- Ties the upright frame of an engine stand to its rear cross beam, so that the two can be coated apart and bolted together.
- Datum: centre of the beam's section, at mid-length. The beam is 50 mm deep and 75 high, with 5 mm corner radii.
- In front, a channel 62 wide and 75 high is welded on, 30 mm ahead of the datum.
- On top, a post 50 mm wide is welded on at 42.5 mm up. Its foot reaches 17 mm behind the datum.
- M12 bolts, two through the beam each way, cross inside it. Each runs in a spacer tube 18 mm across, and has a 24 mm washer under its nut.
- Load: 3 kN down onto the beam.
- 3,000 a year, powder coated with the frame.

Bolting both ways through the beam calls for two faces at right angles, so one bent angle does the job: 5 mm S235, laser-cut, with a single brake bend. Its 5 mm inside radius matches the beam's corner, and 5 mm of plate brings the top to the post's level.

The angle is 175 mm long. The front bolts are 104 mm apart, which leaves 9 mm between their washers and the channel's walls. The top bolts are 142 mm apart. That puts each crossing pair 19 mm apart, so the 18 mm spacers pass with 1 mm to spare.

The top flange is 52 mm wide and runs 5 mm past the post's foot, which leaves a ledge for the weld. The front web is 78 mm high and stops 2 mm above the beam's underside. All holes are 13 mm.

CAD program (CadQuery, mm):

```python
"""Saddle."""

import cadquery as cq

TUBE_W = 50
TUBE_H = 75
T = 5  # bent plate; its inside bend radius is the same
BOLT_HOLE = 13
ANGLE_L, ANGLE_FLANGE = 175, 52
SADDLE_WEB, SADDLE_WEB_PITCH, SADDLE_FLANGE_PITCH = 78, 104, 142
web = SADDLE_WEB
web_pitch = SADDLE_WEB_PITCH
flange_pitch = SADDLE_FLANGE_PITCH

y, z = -TUBE_W / 2, TUBE_H / 2
plate = (
    cq.Workplane("YZ")
    .moveTo(y, z + T - web)
    .lineTo(y, z - T)
    .tangentArcPoint((y + T, z), relative=False)
    .lineTo(y - T + ANGLE_FLANGE, z)
    .lineTo(y - T + ANGLE_FLANGE, z + T)
    .lineTo(y + T, z + T)
    .tangentArcPoint((y - T, z - T), relative=False)
    .lineTo(y - T, z + T - web)
    .close()
    .extrude(ANGLE_L / 2, both=True)
)
web_holes = (
    cq.Workplane("XZ")
    .pushPoints([(-web_pitch / 2, 0), (web_pitch / 2, 0)])
    .circle(BOLT_HOLE / 2)
    .extrude(ANGLE_FLANGE, both=True)
)
flange_holes = (
    cq.Workplane("XY")
    .pushPoints([(-flange_pitch / 2, 0), (flange_pitch / 2, 0)])
    .circle(BOLT_HOLE / 2)
    .extrude(web, both=True)
)

result = plate.cut(web_holes).cut(flange_holes)
```
